Design the piece that takes the push from one end of a soft tubular actuator. The tube is 4.2 mm across with a 1.5 mm bore that must breathe. The datum is its axis at the end face.

The end face is an electrical terminal at up to 600 V. It is coated with 0.08 mm of conductive paste, which also has to flare round your edge and over the tube's rim, out to 4.5 mm diameter. A push bar of 0.16 mm sheet meets you upright, with its middle 0.19 mm to one side of the axis, and ends in a tab 0.8 mm wide. Its shoulders, 1.1 mm across, stop 0.05 mm short of you. On that same side a 0.04 mm wire needs a landing 0.5 mm wide, reaching at least 0.5 mm beyond the paste.

The push is 0.36 N at 400 Hz and travel is 0.45 mm outward. The frame stands 0.9 mm from the end face. We need 80 a year.

A flat disc is enough, laser cut from 0.16 mm phenolic. With the paste it stands 0.24 mm off the end face, so 0.21 mm of air remains at full travel.

The disc is 3.7 mm across, smaller than the tube, so the paste can flare round its edge onto the rim. A slot 0.2 mm wide and 1.0 mm long, 0.19 mm off centre, takes the bar's tab. The tab is 0.8 mm wide and the bar's shoulders stand 0.05 mm clear, so the slot's ends stay open and vent the bore, as long as glue is kept out of that gap.

The weakest section runs along the slot, where 2.7 mm of disc is left. Half the push acts about 0.88 mm from the middle, so 1.07 mm from the slot on its wider side: 0.18 × 1.07 = 0.19 N·mm, or 17 MPa.

A lug 0.5 mm wide reaches 2.9 mm from the axis, 0.65 mm past the paste, and backs the wire. Its root has 0.2 mm fillets.

CAD program (OpenSCAD, mm):

```openscad
// End cap. Takes the roll's push, and backs the tether wire with its lug; the ends of its slot vent the roll's bore.
//
// z = 0 is the face on the paste, 0.08 mm out from the roll's end face.

$fn = 96;

SHEET = 0.16;  // cages, struts, caps, connectors and crank arms
HEAVY_SKIN = 0.08;  // the skin that takes the connector's push
BOND = 0.01;  // every lap's adhesive, as pressed
LINK_FILM = 0.025;
PLAY = 0.04;  // a slot takes sheet that is 0.025 over size, and glue
SLOT = SHEET + PLAY;
TAB_R = 0.08;  // lead-in on the corners of tabs
CAP_D = 3.7;
LUG_REACH = 2.9;
LUG_WIDTH = 0.5;
LUG_R = 0.2;
CAP_TAB = 0.8;
INPUT_Y = -(LINK_FILM + HEAVY_SKIN) / 2 - BOND;
CONNECTOR_Y = INPUT_Y - (HEAVY_SKIN + SHEET) / 2 - BOND;

module lug() {
    offset(r = TAB_R)
        offset(delta = -TAB_R)
            translate([-LUG_REACH, -LUG_WIDTH / 2])
                square([LUG_REACH, LUG_WIDTH]);
}

module outline() {
    // fillets the inside corners between lug and disc
    offset(r = -LUG_R)
        offset(delta = LUG_R)
            union() {
                circle(d = CAP_D);
                lug();
            }
}

module slot() {
    hull()
        for (y = [-CAP_TAB / 2, CAP_TAB / 2])
            translate([CONNECTOR_Y, y])
                circle(d = SLOT);
}

module cap() {
    linear_extrude(height = SHEET)
        difference() {
            outline();
            slot();
        }
}

cap();
```
